A telegraph relay has two wound coils whose fine enamelled wire must be protected from fingers and dust. This part covers one winding.

- The winding is a cylinder 25.6 mm in diameter and 50.1 mm long, including the tape over its last layer of wire.
- A fixed flange 29.5 mm in diameter closes each end, and both flanges are in place before the cover goes on.
- The cover hides the full length between the flanges and stays inside their rims.
- It carries no load beyond a finger's touch.
- The coil gives off less than 0.1 W, in a dry office.
- 400 are needed a year, with no mould or die.

The flanges are larger than the winding, so a closed tube could not pass them. The cover is therefore a flat strip, wrapped round in place and glued to the winding.

Card is enough: it insulates, bends to this radius without cracking, and the coil stays cool. At 0.3 mm thick it brings the outside to 26.2 mm, which leaves it 1.65 mm below the flange rims, where a flat bench top doesn't rub it. Fingers still reach it between the flanges, and card stands their touch.

The strip is laser cut, 50.1 mm wide to fill the space between the flanges and 84 mm long. It is marked to length on its own winding, then taken off and trimmed to about 81 mm, because a blade used on the coil could go through the tape into the wire. The strip's ends leave a single 1° seam, 0.2 mm wide, so they do not ride up on each other. A strip cut to a fixed length would not ensure this: a winding only 0.07 mm under size in diameter closes the seam. The tape beneath keeps dust off the wire there.

The model, in FreeCAD:

```python
"""Coil cover."""

import FreeCAD as App
import Part
from FreeCAD import Vector

COIL_D = 26.2
COVER_T = 0.3
SEAM = 1
BOBBIN_H = 59.9
BOBBIN_FOOT = 7.7
BOBBIN_TOP = 2.1
WINDING_L = BOBBIN_H - BOBBIN_FOOT - BOBBIN_TOP

r = COIL_D / 2
profile = Part.Face(
    Part.makePolygon(
        [
            Vector(r - COVER_T, 0, 0),
            Vector(r, 0, 0),
            Vector(r, 0, WINDING_L),
            Vector(r - COVER_T, 0, WINDING_L),
            Vector(r - COVER_T, 0, 0),
        ]
    )
)
cover = profile.revolve(Vector(0, 0, 0), Vector(0, 0, 1), 360 - SEAM)

result = cover
Part.show(result)
```
